Please design the motor pinion for the last wrist axis of a heavy robot; 400 a year.

The motor's flange is the datum. Its shaft is Ø24 and 45 long, with an 8 mm key that stands 15 from the axis. The pinion drives a wheel of module 2 with 85 teeth and 20° pressure angle, whose axis is 135 away. That wheel's teeth lie from 26 to 45 in front of the flange. Motor and pinion are fitted together through a Ø110 hole in the gearbox cover, and must come out the same way.

The motor gives 14 N m, 35 at peak, in both directions and at up to 3,000 r/min. The gears run in grease. Positions at the tool depend on this stage, so backlash and tooth errors must stay small.

The centre distance fixes the teeth: 2 × 135 / 2 − 85 = 50. The tip circle is then Ø104, which passes the Ø110 hole with 3 mm all round.

Strength isn't critical. At peak the teeth carry 35 / 0.05 = 700 N, about 45 MPa at the root. Speed is: the pitch line runs at 15.7 m/s in both directions, so the flanks must be hard and accurate. The gear is hobbed from 16MnCr5, case-hardened, and then ground on bore and flanks.

The teeth are 20 wide and end flush with the shaft, so they cover the wheel's 19. Toward the motor, a Ø44 hub fills the 18 mm beside them. It leaves 10 mm of wall for an M6 set screw, opposite the key, which keeps the pinion from creeping along the shaft. The keyway is broached before hardening.

The model, in CadQuery:

```python
"""J6 pinion. z = 0 is the hub's end, 7 in front of the motor's flange, and z points away from the motor."""

import math
import cadquery as cq

BACKLASH = 0.06
MOTOR_SPREAD = 135

module, teeth = 2, MOTOR_SPREAD - 85
start, end = 18, 38
bore, hub = 24, 44
key_wide, key_top = 8, 15.3


def hub_hole():
    """A motor's pinion slides on over the key; a set screw opposite keeps it there."""
    return cq.Workplane("YZ", origin=(-hub / 2, 0, 9)).circle(6 / 2).extrude((hub - bore) / 2 + 1)


def flank(module, teeth, backlash):
    """Radius and half the tooth's angle on a 20 degree involute: at the root, the pitch circle and the tip."""
    pitch, angle = module * teeth / 2, math.radians(20)
    base, root, tip = pitch * math.cos(angle), pitch - 1.25 * module, pitch + module
    turns = [(r, math.acos(base / r)) for r in (root, pitch, tip)]
    return [(r, (math.pi * module / 2 - backlash) / (2 * pitch) + math.tan(angle) - angle - math.tan(t) + t) for r, t in turns]


def toothed(side, teeth):
    """The gear's closed outline, with a tooth on +x."""
    sketch = cq.Workplane("XY", origin=(0, 0, start))
    for k in range(teeth):
        turn = k * math.tau / teeth
        rise, fall = ([(r * math.cos(turn + s * a), r * math.sin(turn + s * a)) for r, a in side] for s in (-1, 1))
        sketch = sketch.lineTo(*rise[0]) if k else sketch.moveTo(*rise[0])
        sketch = sketch.threePointArc(rise[1], rise[2]).lineTo(*fall[2]).threePointArc(fall[1], fall[0])
    return sketch.close()


boss = cq.Workplane("XY").circle(hub / 2).extrude(start + 1).faces("<Z").edges().chamfer(0.8)

result = (
    toothed(flank(module, teeth, BACKLASH * module), teeth)
    .extrude(end - start)
    .union(boss)
    .cut(cq.Workplane("XY").circle(bore / 2).extrude(end))
    .edges("%CIRCLE")
    .filter(lambda e: abs(e.radius() - bore / 2) < 1e-4)
    .chamfer(0.6)
    .cut(cq.Workplane("XY").box(key_top, key_wide, end, centered=(False, True, False)))
    .cut(hub_hole())
)
```
